The hollow cast lower arm has two 80 mm core holes on one side that must be closed against dust. Please design the lid; it's the same for both, so 120 a year.

Each hole sits in the middle of a machined flat about 125 mm across. Four M5 threads, 10 deep, lie round it on a 104 mm circle. A sheet-metal carrier surrounds the flat with a 124 mm opening, its sheet lying 2.5 to 5.5 mm above the flat. Safety pads sit over one of the two, with their backs 17.5 mm above the flat and leads running beneath them. There is no pressure and no load beyond a knock during service.

Only dust has to be kept out, so a flat disc is enough. It is laser-cut from 3 mm mild steel and powder-coated, with no tooling.

At 120 mm across it overlaps the hole by 20 mm all round, stays on the machined flat and clears the carrier's opening by 2 mm. The carrier can therefore come off or go on with the lid in place.

Four 5.5 mm holes on the 104 mm circle take M5 button screws, with about 5 mm of metal outside each hole. The lid and its low heads end under 6 mm above the flat, well below the leads. The disc has no right way up and fits either hole.

CAD program (build123d, mm):

```python
"""Port cover."""

import math
from build123d import *

def sin(degrees):
    return math.sin(math.radians(degrees))


def cos(degrees):
    return math.cos(math.radians(degrees))


def polar(radius, *angles):
    return [(radius * cos(a), radius * sin(a)) for a in angles]


def ring(count, radius, first=0):
    return polar(radius, *(first + 360 * k / count for k in range(count)))


CLEAR = {4: 4.5, 5: 5.5, 6: 6.6, 8: 9, 10: 11, 12: 13.5, 16: 17.5}
PLATE = 3
PORT_SCREWS = ring(4, 52, 45)
outer = 120
inner = 0
thick = PLATE
screw = 5
points = PORT_SCREWS

with BuildPart() as plate:
    with BuildSketch():
        Circle(outer / 2)
        if inner:
            Circle(inner / 2, mode=Mode.SUBTRACT)
        with Locations(*points):
            Circle(CLEAR[screw] / 2, mode=Mode.SUBTRACT)
    extrude(amount=thick)

result = plate.part
```
